Background: a centrifuge rotor spins at 12,000 rpm with 24 open tube caps inside its rim. The lid covers them, cuts noise and holds in torn caps. Heights are from the top of the rim.

Requirements:
1. Rim, of PP-GF30: Ø136 inside; outside a cone, Ø138.5 at the top and Ø140 at 2 mm below, 20° to the axis. The lid must centre on it without play, sit level and come off without sticking.
2. Caps stand up to 3.5 mm high at 58 to 60 mm radius; clear them by 1 mm.
3. The hub's collar, Ø31, ends at +3 mm.
4. A knob on the axis presses the lid down through a bush: sleeve Ø28.6, flange Ø38 with its underside at +7.9 mm. The pull is about 370 N, up to 600 N. Its thread must stay tight under vibration.
5. Chamber Ø195.
6. Autoclave at 121 °C; 400 a year, no dedicated tooling.

The lid must keep a steady pull on the knob's thread, so it acts as a spring. A polymer would creep and lose that pull; aluminium 6061 keeps it and is light. Spin alone stresses its edge by 2,700 x 92² = 23 MPa, far below yield. It is cut from plate, recessed on the mill, turned and anodised, which needs no die.

Inside the skirt a 20° cone matches the rim's. Tan 20° is 0.36, above the friction, so it lets go. The cone goes 0.1 mm past first touch, then a shoulder lands on the rim and levels the lid.

The disc is 2 mm thick. Its outer ring has its underside 5.4 mm above the rim, which clears the caps by 1.9 mm. Further in it dips, then rises to a flat crown at +7.9 mm with a Ø29 hole for the bush. The crown should give about 0.15 mm under the knob, to be tested. The last chucking cuts both cone and hole, so they are concentric.

The part in build123d (millimetres):

```python
"""Lid, z up from the edge of its skirt; the top of the rim, the brief's datum, is at z = 3.1."""

from math import radians, tan
from build123d import *

RIM_R = 70
LIP_R = 68
RIM_CONE_H, RIM_CONE_ANGLE = 2, 20  # the cone that carries and centres the lid
RIM_TOP_R = RIM_R - RIM_CONE_H * tan(radians(RIM_CONE_ANGLE))
LID_R, LID_H, LID_EDGE, BEAD_R = 73.5, 12, 0.8, 67.5
RING_Z, DISH_R, DISH_FLOOR_R, DISH_Z = 10.5, 49, 40, 6
CROWN_FOOT_R, CROWN_R, CROWN_Z = 29, 22, 11
LID_WALL, LID_SEAT_Z, LID_HOLE_R = 2, 3, 14.5  # underside; the skirt's cone seats on the rim's
LID_GAP = 0.1  # the knob draws the skirt's cone so far onto the rim's, until a shoulder lands and keeps the lid level


def outline(corners):
    """Adds a closed outline to the open sketch; a corner is (r, z), or (r, z, fillet radius)."""
    face = Polygon(*[c[:2] for c in corners], align=None, mode=Mode.PRIVATE).face()
    for r, z, *radius in corners:
        if radius:
            face = face.fillet_2d(radius[0], [face.vertices().sort_by_distance((r, z, 0))[0]])
    add(face)


LID_SHOULDER_Z = LID_SEAT_Z + LID_GAP
LID_SKIRT_R = RIM_TOP_R + LID_SEAT_Z * tan(radians(RIM_CONE_ANGLE))
LID_OUTSIDE = [(LID_R, 0, LID_EDGE), (LID_R, LID_H, 3)]
LID_DISH = [(BEAD_R + 1.5, LID_H, 2), (BEAD_R, RING_Z, 1), (DISH_R, RING_Z, 2), (DISH_FLOOR_R, DISH_Z, 5)]
LID_CROWN = [(CROWN_FOOT_R, DISH_Z, 6), (CROWN_R, CROWN_Z, 3)]
LID_HOLE = [(LID_HOLE_R, CROWN_Z), (LID_HOLE_R, CROWN_Z - LID_WALL, 0.4)]
LID_UNDER_CROWN = [(CROWN_R - 0.6, CROWN_Z - LID_WALL, 1), (CROWN_FOOT_R - 0.6, DISH_Z - LID_WALL, 8)]
LID_UNDER_DISH = [(DISH_FLOOR_R + 0.5, DISH_Z - LID_WALL, 7), (DISH_R + 0.5, RING_Z - LID_WALL, 1)]
LID_SEAT = [(LIP_R, RING_Z - LID_WALL, 2), (LIP_R, LID_SHOULDER_Z, 0.4),
            (RIM_TOP_R - LID_GAP * tan(radians(RIM_CONE_ANGLE)), LID_SHOULDER_Z, 0.5), (LID_SKIRT_R, 0, 1)]

with BuildPart() as lid:
    with BuildSketch(Plane.XZ):
        outline(LID_OUTSIDE + LID_DISH + LID_CROWN + LID_HOLE + LID_UNDER_CROWN + LID_UNDER_DISH + LID_SEAT)
    revolve()

result = lid.part
```
